- Job: front half of a robot's shoulder drum. It holds two mitre gears whose axes cross at right angles.
- Datum: that crossing; y to the rear, z up.
- Rear half: meets it at y 0, with 4.6 mm holes at x ±37, z 37 and x ±42, z −84. The screws' heads bear in it at y 14.
- Drive gear, along y: bearing 70 x 90 x 10 mm, from y −41 to −51, fitted from inside.
- Arm gear, along z: two bearings 50 x 65 x 7 mm, lower faces at z −65 and −111. The upper one carries the arm's weight.
- The arm gear's lug, 24° wide, 39 mm radius, z −51.5 to −44, rests toward the rear. It must be stopped after 95° each way.
- Room: 63 mm radius about y from z 0 up; for what hangs below the drum, 54 mm radius about z, to pass a motor when the drum rolls 100° outward; front plate at y −54; arm from z −114 down.
- Load: 260 N across each arm bearing; 9.5 N m on a stop.
- 20 a year, for left and right arms.

Bearing seats on two crossed axes can't both print upright, and supports would roughen one of them. So this half is powder-printed in PA12, which needs none.

The drum is 122 mm across with a 6 mm wall, and ends at y −53, which leaves 1 mm to the front plate. The drive gear's bearing sits mostly in the 9 mm end wall, and a ring 100 mm across adds 3 mm to the depth of its seat.

Below the drum a sleeve of 53 mm radius has two grooves for the arm's bearings. The upper bearing rests on its groove's floor, with 0.3 mm above it. The lower has 0.3 mm both ways, so the two can't jam each other.

Two blocks stop the lug at 95°. They meet it between 30.5 and 39 mm radius, so 9.5 N m makes about 273 N, or 4.3 MPa on the contact face.

Four 4.2 mm screws come from the rear half and form their threads here. The piece is symmetrical, so it fits either arm.

The model, in build123d:

```python
"""Drum front. Carries the drive gear in a bearing, and has the two stops for the twist gear's lug."""

import math
from build123d import *

ADD = Mode.ADD
CUT = Mode.SUBTRACT
LEAD = 0.5  # lead-in of seats and shaft ends
PRESS = 0.06  # interference of pressed bearings, spigots and dowels, on the diameter or across the flats
B6814 = (70, 90, 10)
B6810 = (50, 65, 7)
GROOVE_ROOM = 0.3  # beside a bearing that lies in the groove of a split housing
DRUM_R, DRUM_HALF, SLEEVE_R, SLEEVE_END = 61, 53, 53, -113
DRUM_WALL, DRUM_END = 6, 9
MITRE_BEARING_Y = 41
TWIST_BEARINGS = (-65, -111)  # their lower faces
SLEEVE_ROOM_R, SLEEVE_ROOM_Z = 48, (-98, -70)  # between those bearings
TWIST_STOP = 95
LUG_HALF, LUG_R, LUG_Z = 12, 39, (-51.5, -44)  # degrees each way from the gear's back
WAY = {"X": (1, 0, 0), "Y": (0, 1, 0), "Z": (0, 0, 1)}


def sin(degrees):
    return math.sin(math.radians(degrees))


def cos(degrees):
    return math.cos(math.radians(degrees))


def polar(r, angle):
    return r * cos(angle), r * sin(angle)


def plane(axis, at):
    """The sketch plane across an axis. It shows (y, z) for X, (x, z) for Y and (x, y) for Z."""
    return {"X": Plane.YZ.offset(at), "Y": Plane.XZ.offset(-at), "Z": Plane.XY.offset(at)}[axis]


def spot(axis, at, u, v):
    return {"X": (at, u, v), "Y": (u, at, v), "Z": (u, v, at)}[axis]


def along(origin, z):
    return Plane(origin, z_dir=z).location


class Via(tuple):
    """In an outline: a point that the arc between its two neighbours passes."""


def outline(points):
    """A face from corners (u, v), rounded corners (u, v, radius) and Via points."""
    path = []
    for k, p in enumerate(points):
        if len(p) == 3:
            here, before, after = (Vector(q[0], q[1]) for q in (p, points[k - 1], points[(k + 1) % len(points)]))
            a, b = (before - here).normalized(), (after - here).normalized()
            half = math.acos(a.dot(b)) / 2
            path += [here + a * (p[2] / math.tan(half)), Via(here + (a + b).normalized() * (p[2] / math.sin(half) - p[2])), here + b * (p[2] / math.tan(half))]
        else:
            path.append(p if isinstance(p, Via) else Vector(*p))
    edges = []
    for k, p in enumerate(path):
        then, last = path[(k + 1) % len(path)], path[(k + 2) % len(path)]
        if isinstance(then, Via):
            edges.append(Edge.make_three_point_arc(p, tuple(then), last))
        elif not isinstance(p, Via) and (then - p).length > 1e-6:
            edges.append(Edge.make_line(p, then))
    return Face(Wire(edges))


def prism(axis, start, end, points, mode=ADD):
    extrude(plane(axis, start) * outline(points), amount=abs(end - start), dir=Vector(WAY[axis]) * math.copysign(1, end - start), mode=mode)


def rod(axis, start, end, d, spots=((0, 0),), mode=ADD):
    with Locations(*(Plane(spot(axis, (start + end) / 2, u, v), z_dir=WAY[axis]).location for u, v in spots)):
        Cylinder(d / 2, abs(end - start), mode=mode)


def bore(axis, start, end, d, spots=((0, 0),)):
    rod(axis, start, end, d, spots, CUT)


def turned(axis, profile, at=(0, 0), mode=ADD):
    """Revolves an outline of (radius, place along the axis)."""
    centre, across = Vector(spot(axis, 0, *at)), Vector(spot(axis, 0, 1, 0))
    revolve(Plane(centre, x_dir=across, z_dir=across.cross(Vector(WAY[axis]))) * outline(profile), Axis(centre, WAY[axis]), mode=mode)


def seat(axis, mouth, floor, d, at=(0, 0)):
    """A bore with a lead-in at its mouth."""
    turned(axis, [(0, mouth), (d / 2 + LEAD, mouth), (d / 2, mouth + math.copysign(LEAD, floor - mouth)), (d / 2, floor), (0, floor)], at, CUT)


def bearing_seat(axis, mouth, floor, bearing, at=(0, 0)):
    seat(axis, mouth, floor, bearing[1] - PRESS, at)


def lip(bearing):
    """Bore of a lip that bears on the outer ring alone."""
    return bearing[1] - round(0.35 * (bearing[1] - bearing[0]))


SCREW_SIZES = {  # thread, clearance hole, pilot hole, head, head's height
    "2.2": (2.2, 2.5, 1.7, 4.2, 1.8), "2.9": (2.9, 3.3, 2.3, 5.5, 2.4), "3.5": (3.5, 3.9, 2.8, 6.6, 2.9), "4.2": (4.2, 4.6, 3.3, 8, 3.5),
    "M2": (2, 2.4, 2, 4, 1.6), "M3": (3, 3.4, 3, 5.6, 2.4), "M4": (4, 4.5, 4, 8, 3.1), "M5": (5, 5.5, 5, 9.5, 3.7)}


class Screws:
    """A set of like pan-head screws: their heads bear at `head` on an axis, and their shanks point along it (way 1) or against it (-1)."""

    def __init__(self, size, length, axis, head, way, spots):
        self.size, self.length, self.axis, self.head, self.way, self.spots = size, length, axis, head, way, spots
        _, self.clearance, self.pilot, self.head_d, _ = SCREW_SIZES[size]

    def holes(self, sunk=0):
        """Clearance holes, counterbored so far behind the heads."""
        bore(self.axis, self.head, self.head + self.way * self.length, self.clearance, self.spots)
        if sunk:
            bore(self.axis, self.head, self.head - self.way * sunk, self.head_d + 0.8, self.spots)

    def pilots(self, more=1.5):
        bore(self.axis, self.head, self.head + self.way * (self.length + more), self.pilot, self.spots)

    def moved(self, along=0, u=0, v=0):
        """The same screws, seen from another origin."""
        return Screws(self.size, self.length, self.axis, self.head + along, self.way, [(a + u, b + v) for a, b in self.spots])


DRUM_SCREWS = Screws("4.2", 32, "Y", 14, -1, [(-37, 37), (37, 37), (-42, -84), (42, -84)])
MITRE_ROOM_R, MITRE_ROOM_FLOOR = LUG_R + 1, LUG_Z[0] - 0.5


def drum_half(s):
    """What the front (-1) and the rear half (1) share: the drum, the sleeve below it, the grooves for the twist bearings and the room between them.
    The arm hangs on the upper groove's floor, and that bearing has room above it. The lower bearing floats, with room both ways."""
    rod("Y", 0, s * DRUM_HALF, 2 * DRUM_R)
    prism("Z", SLEEVE_END, 0, [(SLEEVE_R - 0.1, 0), Via((0, s * (SLEEVE_R - 0.1))), (0.1 - SLEEVE_R, 0)])
    bore("Y", 0, s * (DRUM_HALF - DRUM_END), 2 * (DRUM_R - DRUM_WALL))
    rod("Y", 0, s * (DRUM_HALF - DRUM_END), 13, DRUM_SCREWS.spots[:2])
    upper, lower, inside = *TWIST_BEARINGS, lip(B6810) / 2
    turned("Z", [(0, -20), (MITRE_ROOM_R, -20), (MITRE_ROOM_R, MITRE_ROOM_FLOOR), (inside, MITRE_ROOM_FLOOR - 3), (inside, SLEEVE_END), (0, SLEEVE_END)], mode=CUT)
    bore("Z", upper, upper + B6810[2] + GROOVE_ROOM, B6810[1])
    bore("Z", lower - GROOVE_ROOM, lower + B6810[2] + GROOVE_ROOM, B6810[1])
    x = DRUM_SCREWS.spots[-1][0] - 7  # leaves a wall round the screws
    y = s * math.sqrt(SLEEVE_ROOM_R ** 2 - x ** 2)
    prism("Z", *SLEEVE_ROOM_Z, [(x, 0), (x, y), Via((0, s * SLEEVE_ROOM_R)), (-x, y), (-x, 0)], CUT)


def sector(inner, outer, start, end):
    middle = (start + end) / 2
    return [polar(inner, start), polar(outer, start), Via(polar(outer, middle)), polar(outer, end), polar(inner, end), Via(polar(inner, middle))]


with BuildPart() as half:
    drum_half(-1)
    rod("Y", -MITRE_BEARING_Y, DRUM_END - DRUM_HALF, B6814[1] + 10)
    bore("Y", -MITRE_BEARING_Y, -DRUM_HALF, lip(B6814))
    bearing_seat("Y", -MITRE_BEARING_Y, -MITRE_BEARING_Y - B6814[2], B6814)
    for s in (-1, 1):
        face = 90 + s * (TWIST_STOP + LUG_HALF)
        prism("Z", MITRE_ROOM_FLOOR - 3, LUG_Z[1], sector(lip(B6810) / 2 + 0.5, MITRE_ROOM_R + 2, face, face + s * 2 * LUG_HALF))
    DRUM_SCREWS.pilots()

result = half.part
```
